- Function: ties the side of a formed plastic cover to a level steel frame in a wheeled robot, four places per machine, 1,200 a year.
- Datum: the line where the cover's inner face meets the frame's top plane.
- Cover: 3 mm ABS, leaning inward 9 degrees as it rises. No screw may show on its face here.
- Frame: an M5 thread 49 mm inside the datum line, with the screw driven from above.
- Formed covers vary, so the seam must be adjustable by 3 mm each way, in and out.
- Pulls on the cover reach 30 N per bracket.
- The inside of the cover may get damp.

No screw may show, so the bracket is bonded to the cover and screwed only to the frame. It is an angle, laser-cut from 2 mm sheet, 30 mm wide, and bent once.

The leg leans 9 degrees, so it lies flat on the cover and the adhesive film stays even. It rises 28 mm, which gives several hundred square millimetres of bond. Against 30 N this is plenty.

I choose stainless 304 because it needs no paint in the damp. On painted steel the bond could be no stronger than the paint.

The foot reaches 59 mm inward. Its slot is 6 mm wide and lets the M5 screw sit 3 mm either way, so the seam is set before tightening. An upward pull of 30 N bends the foot most beside the slot: 30 x 49 = 1,470 N mm over 24 x 2² / 6 = 16 mm³ is 92 MPa.

CAD program (FreeCAD, mm):

```python
"""Flank bracket."""

import math
import FreeCAD as App
import Part
from FreeCAD import Vector

BEND_R = {1.5: 2, 2: 2.5, 3: 4, 4: 5, 5: 7}           # inside radius for each sheet
CLEAR = {3: 3.4, 4: 4.5, 5: 5.5, 6: 6.6, 8: 9}        # clearance hole for each screw
BRACKET_W = 30
BRACKET_T = 2


def bend(shape, corner, radius):
    """Round the edge across the sheet whose middle is at corner."""
    edges = [e for e in shape.Edges if e.CenterOfMass.distanceToPoint(corner) < 0.001]
    return shape.makeFillet(radius, edges)


def slot(centre, spacing, diameter, depth):
    """A slot along x, upwards from centre."""
    s, r = spacing / 2, diameter / 2
    a, b = centre + Vector(-s, -r, 0), centre + Vector(s, -r, 0)
    c, d = centre + Vector(s, r, 0), centre + Vector(-s, r, 0)
    wire = Part.Wire([
        Part.LineSegment(a, b).toShape(),
        Part.Arc(b, centre + Vector(s + r, 0, 0), c).toShape(),
        Part.LineSegment(c, d).toShape(),
        Part.Arc(d, centre + Vector(-s - r, 0, 0), a).toShape(),
    ])
    return Part.Face(wire).extrude(Vector(0, 0, depth))


PAD_Z = 17
SLOT_PLAY = 3
FLANK_LEAN = 9
LONG_REACH = 49
lean = FLANK_LEAN
reach = LONG_REACH
height = PAD_Z + 11
width = BRACKET_W

tilt, t = math.radians(lean), BRACKET_T

# The section of the bent sheet, with the outside of the bend at the origin
outer = Vector(0, -width / 2, 0)
inner = Vector(-t / math.cos(tilt) - t * math.tan(tilt), -width / 2, t)
top = Vector(-t / 2 / math.cos(tilt) - height * math.tan(tilt), -width / 2, height)
across = Vector(math.cos(tilt), 0, math.sin(tilt)) * (t / 2)
section = Part.makePolygon([
    Vector(-reach - 10, -width / 2, 0),
    outer,
    top + across,
    top - across,
    inner,
    Vector(-reach - 10, -width / 2, t),
    Vector(-reach - 10, -width / 2, 0),
])
part = Part.Face(section).extrude(Vector(0, width, 0))

to_middle = Vector(0, width / 2, 0)
part = bend(part, inner + to_middle, BEND_R[t])
part = bend(part, outer + to_middle, BEND_R[t] + t)

part = part.cut(slot(Vector(-reach, 0, 0), 2 * SLOT_PLAY, CLEAR[5] + 0.5, t))

result = part
Part.show(result)
```
